- Lid over the wiring room of a sealed motor; taken off to unplug the connector's leads.
- Datum: the housing's rear face on the shaft's axis, rearward positive, mm.
- Housing outside at the datum: 85.4 across, corners relieved to bands 55.4 wide.
- Mouth of the room: 79 across with bands 49 wide, less a 6.5 radius round each screw.
- Threads: M3, 7.5 deep, at (−24, 38) and every quarter turn. Screw heads are 5.5 × 2.
- Seal: sponge gasket 1.5 thick round the mouth, which works at 1.0.
- Leads inside arch to 1.4 behind the datum.
- Up to 24.5 is free behind the housing.
- Spray and slurry, IP65; any exposed metal must be earthed.
- 5,000 a year, at low cost.

Nothing here needs a machined fit, so the cover is die cast in A380 to its final size, holes included. That keeps it cheap at 5,000 a year, and a metal lid earths itself through its screws if their seats stay free of paint.

Sponge must not be crushed by whoever tightens the screws. Four round stops, 1 mm high, meet the housing before that and hold the gasket at two thirds of its thickness. A lip enters the mouth by 1.5 mm with 0.5 mm of play and places the cover roughly; the screws, with 0.3 mm round them in their holes, settle it.

The inside is hollowed to 2 mm behind the datum, which clears the leads by 0.6 mm and leaves a 2.5 mm wall. The back is then at 4.5 mm. At the screws it steps down to 2.5 mm, so the 2 mm heads end level with the back. The 3.6 mm holes are cored with draft.

The model, in FreeCAD:

```python
"""Rear cover. Its screw stops stand on z = 0."""

import math
import FreeCAD as App
import Part
from FreeCAD import Vector

FRAME = 86
LENGTH = 150
BAND = 56  # what the corner reliefs leave of each side
BAND_R = 5
RELIEF_R = 7
TIE_X, TIE_Y = -24, 38
TIES = [(TIE_X, TIE_Y), (-TIE_Y, TIE_X), (-TIE_X, -TIE_Y), (TIE_Y, -TIE_X)]
BELL_END = 145.5
DRAFT = 1.5
POCKET_DRAFT = 3
CAST_R = 1
ROOT_R = 0.6  # at the foot of walls, ribs and bosses
WIRING_WALL = 3.5
SCREW_BOSS_R = 6.5
COVER_INSET = 0.3
COVER_WALL = 2.5
EAR_T = 2.5
EAR_W = 8
EAR_CUT = 2.5
STOP_R = 3.1  # limits the gasket's squeeze
COVER_HOLE_D = 3.6
LIP_PLAY, LIP_T, LIP_H = 0.4, 2, 1.5
GASKET_GAP = 1


def slope(degrees):
    return math.tan(math.radians(degrees))


def section(arcs, z, inset=0.0):
    """A closed wire of tangent arcs and the lines between them.

    An arc is (x, y, radius, from, to): its centre, its radius (negative where the
    outline is hollow) and the directions of the outward normal at its ends.
    """
    runs = []
    for x, y, r, a, b in arcs:
        points = []
        for angle in (a, (a + b) / 2, b):
            t = math.radians(angle)
            points.append(Vector(x + (r - inset) * math.cos(t), y + (r - inset) * math.sin(t), z))
        runs.append(points)
    edges = []
    for i, points in enumerate(runs):
        edges.append(Part.Arc(*points).toShape())
        following = runs[(i + 1) % len(runs)][0]
        if points[2].distanceToPoint(following) > 1e-5:
            edges.append(Part.LineSegment(points[2], following).toShape())
    return Part.Wire(edges)


def drafted(arcs, start, end, angle, radius=0):
    """A prism on the section that narrows by the draft angle from z = start to z = end, where its edge may be rounded."""
    inset = abs(end - start) * slope(angle)
    prism = Part.makeLoft([section(arcs, start), section(arcs, end, inset)], True, True)
    if radius:
        rim = [e for e in prism.Edges if all(abs(v.Z - end) < 1e-5 for v in e.Vertexes)]
        prism = prism.makeFillet(radius, rim)
    return prism


def drafted_circles(places, d, start, end, angle):
    height = abs(end - start)
    direction = Vector(0, 0, end - start)
    return [Part.makeCone(d / 2, d / 2 - height * slope(angle), height, Vector(x, y, start), direction) for x, y in places]


def all_round(arcs):
    """The arcs of one quarter, repeated on all four."""
    ring = []
    for _ in range(4):
        ring += arcs
        arcs = [(-y, x, r, a + 90, b + 90) for x, y, r, a, b in arcs]
    return ring


def outline(inset=0.0):
    """The body's section: a square whose corners are relieved for the mounting screws."""
    across, band = FRAME / 2 - inset, BAND / 2 - inset
    r = max(BAND_R - inset, CAST_R)
    relief = BAND / 2 + RELIEF_R
    return all_round([
        (across - r, band - r, r, 0, 90),
        (relief, relief, -(RELIEF_R + inset), 90, 0),
        (band - r, across - r, r, 0, 90),
    ])


def wiring_room(inset=0.0):
    """The mouth of the rear bell, which passes inside the four screw bosses."""
    wall = WIRING_WALL + inset
    across, band = FRAME / 2 - wall, BAND / 2 - wall
    corner_r = max(BAND_R - wall, CAST_R)
    boss_r, relief_r = SCREW_BOSS_R + inset, RELIEF_R + wall
    r = 2 * CAST_R
    boss = Vector(TIE_Y, -TIE_X, 0)
    relief = Vector(BAND / 2 + RELIEF_R, BAND / 2 + RELIEF_R, 0)

    # rounding between the side and the boss
    x = across - r
    side = Vector(x, boss.y - math.sqrt((boss_r + r) ** 2 - (boss.x - x) ** 2), 0)

    # rounding between the boss and the corner relief
    span = relief - boss
    along = ((boss_r + r) ** 2 - (relief_r + r) ** 2 + span.Length ** 2) / (2 * span.Length)
    away = math.sqrt((boss_r + r) ** 2 - along ** 2)
    u = span / span.Length
    neck = boss + u * along + Vector(-u.y, u.x, 0) * away

    def heading(start, end):
        return math.degrees(math.atan2(end.y - start.y, end.x - start.x))

    return all_round([
        (side.x, side.y, r, 0, heading(side, boss)),
        (boss.x, boss.y, -boss_r, heading(side, boss), heading(neck, boss)),
        (neck.x, neck.y, r, heading(neck, boss), heading(neck, relief)),
        (relief.x, relief.y, -relief_r, heading(neck, relief), 0),
        (band - corner_r, across - corner_r, corner_r, 0, 90),
    ])


def screw_pocket(width):
    """A pocket round a screw head, open to the side."""
    return [
        (TIE_X, TIE_Y, width / 2, 180, 360),
        (TIE_X, TIE_Y + width, width / 2, 0, 180),
    ]


def ear_notch():
    """Clears the corner beside a screw pocket; its rounded corners lie in the pocket or outside the cover."""
    left, right = TIE_X - EAR_W + CAST_R, TIE_X - CAST_R
    low = TIE_Y - EAR_CUT + CAST_R
    high = TIE_Y - EAR_CUT + 2 * EAR_W - CAST_R
    return [
        (right, low, CAST_R, -90, 0),
        (right, high, CAST_R, 0, 90),
        (left, high, CAST_R, 90, 180),
        (left, low, CAST_R, 180, 270),
    ]


def on_four_sides(shape):
    return [shape.rotated(Vector(0, 0, 0), Vector(0, 0, 1), 90 * i) for i in range(4)]


top = LENGTH - BELL_END

cover = drafted(outline(COVER_INSET), GASKET_GAP, top, DRAFT, 0.5)
cover = cover.fuse(drafted(wiring_room(LIP_PLAY), GASKET_GAP, -LIP_H, 2 * POCKET_DRAFT)).removeSplitter()
cover = cover.cut(drafted(wiring_room(LIP_PLAY + LIP_T), -LIP_H, top - COVER_WALL, 2 * POCKET_DRAFT, ROOT_R))
cover = cover.fuse(drafted_circles(TIES, 2 * STOP_R, GASKET_GAP, 0, 2 * POCKET_DRAFT)).removeSplitter()

# feet of the lip and the screw stops
seat = [f for f in cover.Faces if f.BoundBox.ZMin > GASKET_GAP - 0.01 and f.BoundBox.ZMax < GASKET_GAP + 0.01][0]
feet = [e for w in seat.Wires if not w.isSame(seat.OuterWire) for e in w.Edges]
cover = cover.makeFillet(ROOT_R, feet)

cover = cover.cut(on_four_sides(drafted(screw_pocket(EAR_W), top, EAR_T, POCKET_DRAFT, ROOT_R)))
cover = cover.cut(on_four_sides(drafted(ear_notch(), top, EAR_T, POCKET_DRAFT, ROOT_R))).removeSplitter()
cover = cover.cut(drafted_circles(TIES, COVER_HOLE_D + 2 * EAR_T * slope(POCKET_DRAFT), EAR_T, 0, POCKET_DRAFT))

result = cover.removeSplitter()
Part.show(result)
```
